A stepper turns a worm through one pair of gears. This is the gear on the worm's shaft; each camera head has one for pan and one for tilt, so 120 a year.

Datum: the side of the gear next to the worm's bearing, z = 0, z towards the shaft's end.

- Shaft: 8 mm, ending at z = 14, with a flat 3.3 mm from the axis from z = 6 to 14.
- Mating pinion: steel, 22 teeth, module 1, 20° pressure angle, teeth from z = 0 to 6, 33 mm between axes.
- Screw heads end less than 1 mm behind z = 0.

The pinion brings 0.42 N m at most, at up to 530 rpm, in short moves either way. The room is dry and closed, and nobody will oil the teeth often. It must come off with a hand tool.

The centre distance settles the teeth: 2 × 33 − 22 = 44, a 2:1 reduction. The gear then carries 0.84 N m, or 0.84 / 0.022 = 38 N at the teeth. On a 6 mm face that is about 38 / (6 × 0.4) = 16 MPa, easy for brass. Brass also runs well on a steel pinion with little grease.

I turn the blank from bar and hob the teeth, with 0.05 mm taken off their thickness for backlash. The face is 6 mm, as wide as the pinion's.

Nothing may stick out towards the bearing, so the hub stands on the other side: 20 mm across, out to z = 14. Its M4 set screw sits at z = 10, in the middle of the shaft's flat, with 6 mm of thread. The bore is reamed to 8 mm.

CAD program (FreeCAD, mm):

```python
"""Spur gear."""

import math
import FreeCAD as App
import Part
from FreeCAD import Vector


def polar(radius, angle):
    return Vector(radius * math.cos(math.radians(angle)), radius * math.sin(math.radians(angle)), 0)


MODULE = 1
GEAR_TEETH = 44
BACKLASH = 0.05
SPUR_FACE = 6
SPUR_L = 14
SPUR_SET = 10


def teeth(count, module=MODULE):
    """Involute outline, 20 degrees, with a tooth on the x axis."""
    pitch = module * count / 2
    base, root, tip = pitch * math.cos(math.radians(20)), pitch - 1.25 * module, pitch + module
    involute = lambda r: math.tan(math.acos(base / r)) - math.acos(base / r)
    half = lambda r: math.degrees((math.pi * pitch / count - BACKLASH) / 2 / pitch + involute(pitch) - involute(max(r, base)))
    radii = [max(root, base), pitch - module / 4, tip]
    edges = []
    for turn in (k * 360 / count for k in range(count)):
        rising = [polar(r, turn - half(r)) for r in radii]
        falling = [polar(r, turn + half(r)) for r in reversed(radii)]
        next_root = polar(root, turn + 360 / count - half(root))
        if root < base:
            edges.append(Part.LineSegment(polar(root, turn - half(base)), rising[0]).toShape())
        edges.append(Part.Arc(*rising).toShape())
        edges.append(Part.LineSegment(rising[-1], falling[0]).toShape())
        edges.append(Part.Arc(*falling).toShape())
        if root < base:
            edges.append(Part.LineSegment(falling[-1], polar(root, turn + half(base))).toShape())
        edges.append(Part.LineSegment(polar(root, turn + half(root)), next_root).toShape())
    return Part.Face(Part.Wire(edges))


count = GEAR_TEETH
hub = 20
bore = 8

gear = teeth(count).extrude(Vector(0, 0, SPUR_FACE))
gear = gear.fuse(Part.makeCylinder(hub / 2, SPUR_L)).removeSplitter()
gear = gear.cut(Part.makeCylinder(bore / 2, SPUR_L))
gear = gear.cut(Part.makeCylinder(4 / 2, hub, Vector(0, 0, SPUR_SET), Vector(1, 0, 0)))  # tapped M4

result = gear
Part.show(result)
```
